- Carries one phase, 200 A, from a plug-in contact at the back of a switch box to the switch's fixed jaw on its side.
- Datum: the outside of the back, and the upright face of the switch's moulded base.
- Contact: mounts facing the back, 17 mm above it, 135.65 from the base. It has an M6 screw and two 3 mm pegs, 8 either side across the strap.
- Jaw: mounts facing away from the base, 50 above the back. Same screw; pegs 8 above and below.
- Supports: 4.8 mm screws into the base 70 above the back, and into an insulator 156.65 from the base.
- An arc chute sits on top, with an M6 screw 109 from the base.
- Room: guides 25.6 wide; a cover 32 above the back. Live parts keep 12.7 from steel.
- Air up to 40 °C; faults of 200 kA until the fuses clear.
- 1,000 a year.

Contact and jaw lie in one plane, so a plain bar with a single bend joins them. I cut it from 25 x 6 mm ETP copper, drill and tap it, bend it and tin it. Nothing has to be cut from plate.

The bar has 150 mm², so 200 A gives 1.3 A/mm². Beside the chute's screw hole it is 19 x 6 = 114 mm², or 1.8. From contact to jaw it loses under 1 W: about 19 µΩ x 200².

The 6 mm thickness also gives each M6 screw one diameter of thread, so contact, jaw and chute need no nuts in places that are hard to reach. Beside the contact's and jaw's screws, 3.1 mm holes take their pegs, so they can't turn when tightened.

One leg is 166 mm long and the other 61. Each runs 8 or 9 mm past its support screw, so the bar is held near both ends when a fault current pulls at it. The bend's inside radius is 6 mm, one thickness, which soft copper takes without cracking.

CAD program (FreeCAD, mm):

```python
"""Line strap A. Its underside is z = 0, 17 above the outside of the back; the base's upright face is x = 0."""

import math

import FreeCAD as App
import Part
from FreeCAD import Vector

DOOR_W = 432
SHEET = 1.5
DOOR_GAP = 3.2
X_OUT = DOOR_W / 2 - SHEET - DOOR_GAP
X_IN = X_OUT - SHEET
CLEAR = 5.5
BUS_PITCH = 38.1
STAB_X = [(1.5 - k) * BUS_PITCH for k in range(3)]
BAR_W = 25
BAR_T = 6
STRAP_Z = 17
PEG_HOLE = 3.1
PEGS = (-8, 8)
DECK = 17
AXIS_OUT = 71
AXIS_Z = 116
AXIS_X, DECK_X = X_IN - AXIS_OUT, X_IN - DECK
JAW_DROP = 66
STRAP_FIX = -46
STAB_FIX = -21
CHUTE_FIX = -55


def discs(d, axis, *points):
    return [Part.makeCylinder(d / 2, BAR_T, point, axis) for point in points]


def strip(t, x, z):
    """Section of a strip from x along the back to the base, then up its face to z, bent at an inside radius of t."""
    y = -BAR_W / 2
    r = 2 * t
    c = math.sqrt(0.5)
    outer = Part.Arc(Vector(-r, y, 0), Vector(-r + r * c, y, r - r * c), Vector(0, y, r))
    inner = Part.Arc(Vector(-t, y, r), Vector(-r + t * c, y, r - t * c), Vector(-r, y, t))
    return Part.Face(Part.Wire([
        Part.makeLine(Vector(x, y, 0), Vector(-r, y, 0)),
        outer.toShape(),
        Part.makeLine(Vector(0, y, r), Vector(0, y, z)),
        Part.makeLine(Vector(0, y, z), Vector(-t, y, z)),
        Part.makeLine(Vector(-t, y, z), Vector(-t, y, r)),
        inner.toShape(),
        Part.makeLine(Vector(-r, y, t), Vector(x, y, t)),
        Part.makeLine(Vector(x, y, t), Vector(x, y, 0)),
    ]))


stab_x = STAB_X[0]

stab, axis = stab_x - DECK_X, AXIS_Z - STRAP_Z
strap = strip(BAR_T, stab + STAB_FIX - 9, axis + STRAP_FIX + 8).extrude(Vector(0, BAR_W, 0))

up = Vector(0, 0, 1)
holes = discs(6, up, Vector(stab, 0, 0), Vector(AXIS_X + CHUTE_FIX - DECK_X, 0, 0))  # M6
holes += discs(CLEAR, up, Vector(stab + STAB_FIX, 0, 0))
holes += discs(PEG_HOLE, up, *[Vector(stab, y, 0) for y in PEGS])

out = Vector(1, 0, 0)
holes += discs(6, out, Vector(-BAR_T, 0, axis - JAW_DROP))
holes += discs(CLEAR, out, Vector(-BAR_T, 0, axis + STRAP_FIX))
holes += discs(PEG_HOLE, out, *[Vector(-BAR_T, 0, axis - JAW_DROP + z) for z in PEGS])

result = strap.cut(holes)
Part.show(result)
```
